Each end of a flat drive link, in the flooded tail of a robot, turns on a small bearing held to a crank by an M3 screw. The link is 2.0 mm thick, of stainless steel, with a 4.6 mm hole. It must stay free with the screw fully tight, and must not lift off the crank. It carries up to 218 N in both directions, swings up to 55° each way and beats 30° each way at 1.5 Hz, without upkeep beyond an occasional rinse. At two per robot, that is 200 a year.

The screw has to be tight and the link loose, so the bush is a stepped sleeve that takes the clamping itself. Its 2.3 mm body is longer than the 2.0 mm link, which leaves 0.3 mm of play however hard the screw is turned. A flange 6.5 mm across and 0.6 mm thick overlaps the 4.6 mm hole and keeps the link on.

The outside is 4.5 mm, 0.1 mm smaller than the hole. At 218 N the pressure is 218/(4.5 × 2) = 24 MPa, which phosphor bronze bears at this slow swing with water as its only lubricant. It also runs against stainless steel without seizing, as a stainless sleeve might.

The 3.1 mm bore fits closely on the screw. The piece is turned complete from bar, with a small chamfer on the end that enters the link.

The model, in OpenSCAD:

```openscad
// Link bush. Screwed tight, it is the pin that the link turns on.

$fn = 96;

bush_d = 4.5;
bush_l = 2.3;
bush_flange_d = 6.5;
bush_flange_t = 0.6;
bush_bore = 3.1;

bush_end = bush_flange_t + bush_l;
bush_outside = [
    [bush_flange_d / 2, 0],
    [bush_flange_d / 2, bush_flange_t],
    [bush_d / 2, bush_flange_t],
    [bush_d / 2, bush_end - 0.2],
    [bush_d / 2 - 0.2, bush_end]
];

// A closed outline; as [radius, place along the axis] it is half the section of a round piece.
module bush() {
    rotate_extrude()
        polygon(concat([[bush_bore / 2, 0]], bush_outside, [[bush_bore / 2, bush_end]]));
}

bush();
```
